A folding propeller has two blades, each on its own pivot screw. The hub below holds the lower end of each screw, and your part holds the upper end, so that the screws are not left as cantilevers.

From the shaft's axis: the pivot screws stand at x = ±34 mm and have ground 8 mm shoulders under 12 mm heads. The hub has two posts at x = ±18, with flat tops 8 mm in x by 20 mm in y and an M3 thread in each. The part rests on these tops. Between it and each blade lies a spring washer, 16 mm across, which pushes up with 60 N.

At 4,000 rpm a blade pulls outward with about 3 kN. Count half of that, 1.5 kN, at each end of your part. It spins in spray and must be balanced about the shaft. 1,600 a year.

The two blades pull in opposite directions, so the part is a tie between two eyes. I mill it from 4 mm 7075-T6 plate, symmetrical about the shaft for balance.

The eyes are 22 mm across, round 8 mm holes reamed to fit the shoulders. Bearing pressure is 1,500 / (8 × 4) = 47 MPa. The waist is 17 mm wide and blends into the eyes with 8 mm radii. An 8 mm hole lies on the shaft's axis and makes the weakest section: 1,500 / ((17 − 8) × 4) = 42 MPa, less than a tenth of the alloy's yield strength. That leaves room for fatigue and for nicks from rough handling. Bare 7075 pits in spray, so I have the strap anodised, and ream the eyes to fit the shoulders with the coating on.

The holes over the posts are 3.4 mm for M3 screws. With that play the reamed eyes alone set the position, and the small screws only hold the strap down.

The model, in build123d:

```python
"""Propeller strap."""

from build123d import *

CLEAR = {3: 3.4, 4: 4.5, 5: 5.5}
BLADE_PIVOT = 34
STRAP_T = 4
YOKE_END_R = 11
YOKE_WAIST = 22
ROOT_W = 24
BOLT_SHOULDER_D = 8
POST_W = 8
STRAP_HOLE = 8
POST_X = BLADE_PIVOT - ROOT_W / 2 - POST_W / 2

with BuildPart() as part:
    with BuildSketch() as plan:
        Rectangle(2 * BLADE_PIVOT, YOKE_WAIST - 5)
        with Locations((-BLADE_PIVOT, 0), (BLADE_PIVOT, 0)):
            Circle(YOKE_END_R)
        fillet([v for v in plan.vertices() if abs(v.X) < BLADE_PIVOT], 8)
        Circle(STRAP_HOLE / 2, mode=Mode.SUBTRACT)
        with Locations((-BLADE_PIVOT, 0), (BLADE_PIVOT, 0)):
            Circle(BOLT_SHOULDER_D / 2, mode=Mode.SUBTRACT)
        with Locations((-POST_X, 0), (POST_X, 0)):
            Circle(CLEAR[3] / 2, mode=Mode.SUBTRACT)
    extrude(amount=STRAP_T)

result = part.part
```
